- Job: a still tube through a helicopter's turning mast. It leads a radar's cable up to a dome over the rotor and keeps the dome from turning.
- Datum: the lower face of the foot that holds it. Heights are upward from there.
- Foot: 8 mm bore, from 0 to 18 mm, with one M4 set screw.
- Mast: 9.525 mm bore, from 21 to 368 mm, turning at 1,280 rpm. It must never be touched.
- Dome carrier: 8 mm bore, from 370 to 394 mm, with one M4 set screw. The tube may not stand above it.
- Cable: 3.5 mm.
- Twist: about 0.1 N m. Shaken at the rotor's 21 Hz, and at 85 Hz as its four blades pass.
- No one can see inside the mast between overhauls, so it may not rust there.
- 120 a year.

I look for a stock tube first, since a plain length with two square ends needs only a saw and a deburring tool. The saw alone would leave them sharp and burred, but the cable is pulled and shaken over them, and they must slide into bores with 0.06 mm of play, so their edges are broken by 0.2 mm inside and out. Drawn 304 of 7.938 x 0.9 mm slides into both 8 mm bores and leaves 0.79 mm to the mast all round. Its own bore is 6.1 mm, so the 3.5 mm cable pulls through easily.

What could make it touch the mast is swinging. The free length is 370 - 18 = 352 mm. Even if both ends only hinged, it would first bend at about 157 Hz, seven times the rotor's 21 Hz and still 1.8 times the 85 Hz of its blades.

Aluminium would be as stiff for its weight, but the set screws bear on a wall of only 0.9 mm, and stainless dents less under their points. It also can't rust where nobody looks. The length is 394 mm, flush with the foot below and with the carrier above.

The model, in FreeCAD:

```python
"""Dome tube."""

import FreeCAD as App
import Part
from FreeCAD import Vector

DOME_TUBE, DOME_TUBE_WALL, DOME_TUBE_Z = 7.938, 0.9, (392, 786)
TUBE_EDGE = 0.2  # both ends are broken inside and out, for the cable and the bores

d = DOME_TUBE
wall = DOME_TUBE_WALL
long = DOME_TUBE_Z[1] - DOME_TUBE_Z[0]

outer = d / 2
inner = outer - wall

# half section in the XZ plane, turned about Z
section = Part.makePolygon([
    Vector(inner + TUBE_EDGE, 0, 0),
    Vector(outer - TUBE_EDGE, 0, 0),
    Vector(outer, 0, TUBE_EDGE),
    Vector(outer, 0, long - TUBE_EDGE),
    Vector(outer - TUBE_EDGE, 0, long),
    Vector(inner + TUBE_EDGE, 0, long),
    Vector(inner, 0, long - TUBE_EDGE),
    Vector(inner, 0, TUBE_EDGE),
    Vector(inner + TUBE_EDGE, 0, 0),
])
piece = Part.Face(section).revolve(Vector(0, 0, 0), Vector(0, 0, 1), 360)

result = piece
Part.show(result)
```
